A driver's column turns this pinion, which moves a steering rack by 145 mm in about 3.3 turns. The rack has straight teeth of module 1.75 and 20°, with a pitch line 6.5 mm from its axis. The pinion's axis crosses it at 14.46 mm. Heights count from the rack's axis: a bronze bush of 10 mm bore lies at −29 to −13 mm, a 15 × 32 × 9 mm ball bearing at 27 to 36 mm, and a 15 mm shaft seal just above it. The column's socket, a 27-tooth serration of module 0.5, sits at 72 to 92 mm. The input may reach 30 N·m. Inside it runs in grease, and 200 are needed a year.

145 mm in 3.3 turns means 44 mm a turn, which is eight teeth of module 1.75. So few teeth are undercut unless the profile is shifted by at least 0.53. The given axis distance allows 0.55. I shorten the addendum to 0.75 of the module, which leaves a 0.75 mm land on the tips.

Pinion and shaft are one piece, turned from 16MnCr5, hobbed, case hardened, and ground at the journal, at the bearing seat and where the seal's lip runs. A 20 mm collar stops the bearing from below, and a circlip groove holds it from above.

The weakest place is the 10.8 mm neck above the teeth. At 30 N·m the tooth force is 4.6 kN. It bends the neck with 40 N·m, or 324 MPa, and the torque adds 121 MPa of shear. Together that is about 390 MPa. With a hardened part's core near 600 MPa the factor is about 1.5.

CAD program (build123d, mm):

```python
"""Steering pinion."""

import math
from build123d import *

SIDES = (-1, 1)
UP = (0, 0, 1)
PINION_M, PINION_Z, PINION_SHIFT, PINION_ADDENDUM = 1.75, 8, 0.55, 0.75  # free of undercut, with a land of 0.75 on the tips
PINION_BEARING_Z = 27
BACKLASH = 0.12
SEAT = 0.01


def tan(degrees):
    return math.tan(math.radians(degrees))


def polar(radius, degrees, about=(0, 0)):
    return (about[0] + radius * math.cos(math.radians(degrees)), about[1] + radius * math.sin(math.radians(degrees)))


def outline(points, plane=Plane.XY):
    return plane * Face(Wire.make_polygon([(*p, 0) for p in points]))


def half_section(points, edge=0.5):
    """The face to revolve about z, from (diameter, z) corners; square outside corners get a chamfer."""
    ring = [Vector(d / 2, z) for d, z in points]
    hand = sum(a.cross(b).Z for a, b in zip(ring, ring[1:] + ring[:1]))
    corners = []
    for a, b, c in zip(ring[-1:] + ring[:-1], ring, ring[1:] + ring[:1]):
        u, v = b - a, c - b
        square = abs(u.normalized().dot(v.normalized())) < 0.01 and u.cross(v).Z * hand > 0
        if edge and square and b.X > 0 and min(u.length, v.length) > 2.2 * edge:
            corners += [b - u.normalized() * edge, b + v.normalized() * edge]
        else:
            corners.append(b)
    return outline([(p.X, p.Y) for p in corners], Plane.XZ)


def stepped(start, outside, inside=(), edge=0.5):
    """The half section of a stepped shaft or sleeve: (diameter, z at which it ends) from start on, outside and inside."""
    def run(steps):
        return [p for (d, z), z0 in zip(steps, [start] + [z for _, z in steps]) for p in ((d, z0), (d, z))]
    return half_section(run(outside) + run(inside or [(0, outside[-1][1])])[::-1], edge)


def gear_radii(module, teeth, shift=0, helix=0, addendum=1):
    """Root, pitch and tip radius."""
    pitch = module * teeth / 2 / math.cos(math.radians(helix))
    return pitch + module * (shift - 1.25), pitch, pitch + module * (shift + addendum)


def flank(module, teeth, shift=0, helix=0, backlash=BACKLASH, count=5, addendum=1):
    """(radius, degrees from the tooth's middle) from root to tip of a 20 degree involute tooth."""
    root, pitch, tip = gear_radii(module, teeth, shift, helix, addendum)
    pressure = math.atan(tan(20) / math.cos(math.radians(helix)))
    base = pitch * math.cos(pressure)
    half = (math.pi / 2 + 2 * shift * tan(20)) / teeth - backlash / 2 / pitch + math.tan(pressure) - pressure
    radii = [max(root, base) + (tip - max(root, base)) * (k / (count - 1)) ** 1.5 for k in range(count)]
    points = [(r, math.degrees(half - math.tan(a := math.acos(base / r)) + a)) for r in radii]
    return ([(root, points[0][1])] if root < base else []) + points


def gear_outline(module, teeth, shift=0, helix=0, backlash=BACKLASH, addendum=1):
    """Involute teeth, the first one centred on +x."""
    points, edges, step = flank(module, teeth, shift, helix, backlash, addendum=addendum), [], 360 / teeth
    for k in range(teeth):
        rising, falling = ([Vector(polar(r, k * step + s * a)) for r, a in points] for s in SIDES)
        edges += [Edge.make_spline(rising), Edge.make_three_point_arc(rising[-1], polar(points[-1][0], k * step), falling[-1]), Edge.make_spline(falling[::-1]),
                  Edge.make_three_point_arc(falling[0], polar(points[0][0], (k + 0.5) * step), polar(points[0][0], (k + 1) * step - points[0][1]))]
    return Face(Wire(edges))


PINION_BUSH = (14, -29, -13)
PINION_FACE, SERRATION = (-10, 9.5), (72, 92, 0.5, 27)  # from, to, module, teeth

seat, (low, high, module, teeth) = PINION_BEARING_Z, SERRATION
with BuildPart() as pinion:
    revolve(stepped(PINION_BUSH[1] + 1, [(9.96, PINION_FACE[0]), (10.8, seat - 3), (20, seat), (15 + SEAT, seat + 9), (14.3, seat + 10.1), (15, low - 10), (12, high)], edge=0.4), Axis.Z)
    extrude(Pos(0, 0, PINION_FACE[0]) * gear_outline(PINION_M, PINION_Z, PINION_SHIFT, addendum=PINION_ADDENDUM), PINION_FACE[1] - PINION_FACE[0], dir=UP)
    extrude(Pos(0, 0, low) * gear_outline(module, teeth, backlash=0.04), high - low, dir=UP)

result = pinion.part
```
